People beside a robot arm must see its state from all sides. A green LED strip is wrapped round the wrist's end, and this part covers it and lets the light out.

The strip is 87 mm across outside and 6 mm high. Above and below it are two flat metal faces, 8 mm apart, both 96 mm in outside diameter. A rubber gasket lies on each face, 1 mm thick and squeezed to 0.85 mm. The metal parts bear on each other further in, so only the gaskets press on this part.

It may be knocked by an ingot or a hand, and dust and splashes must stay out (IP54). It should end flush with the metal. We need 500 a year.

The part must pass light and survive knocks, so I take polycarbonate; acrylic would crack sooner. A plain ring can be turned from tube, and 500 a year doesn't call for a mould.

The height is what the gaskets leave: 8 − 2 × 0.85 = 6.3 mm. That squeezes both gaskets by 0.15 mm, which seals without loading the ring hard.

Outside it is 96 mm, flush with its neighbours. The bore is 87.4 mm, so it slips over the strip with 0.2 mm all round. This leaves a wall of 4.3 mm. The edges are broken by 0.3 mm, so the sealing faces are 3.7 mm wide. The gaskets hold the ring, so it needs no holes or screws.

The part in CadQuery (millimetres):

```python
"""Light ring."""

import cadquery as cq

WRIST_SOCKET_D = 96
END_LIGHT = 8
END_SPIGOT = 84
GASKET_SQUEEZED = 0.85


def make_ring(bore, outside, high, edge):
    return (
        cq.Workplane("XY")
        .circle(outside / 2)
        .circle(bore / 2)
        .extrude(high)
        .edges("%CIRCLE")
        .chamfer(edge)
    )


result = make_ring(END_SPIGOT + 3.4, WRIST_SOCKET_D, END_LIGHT - 2 * GASKET_SQUEEZED, 0.3)
```
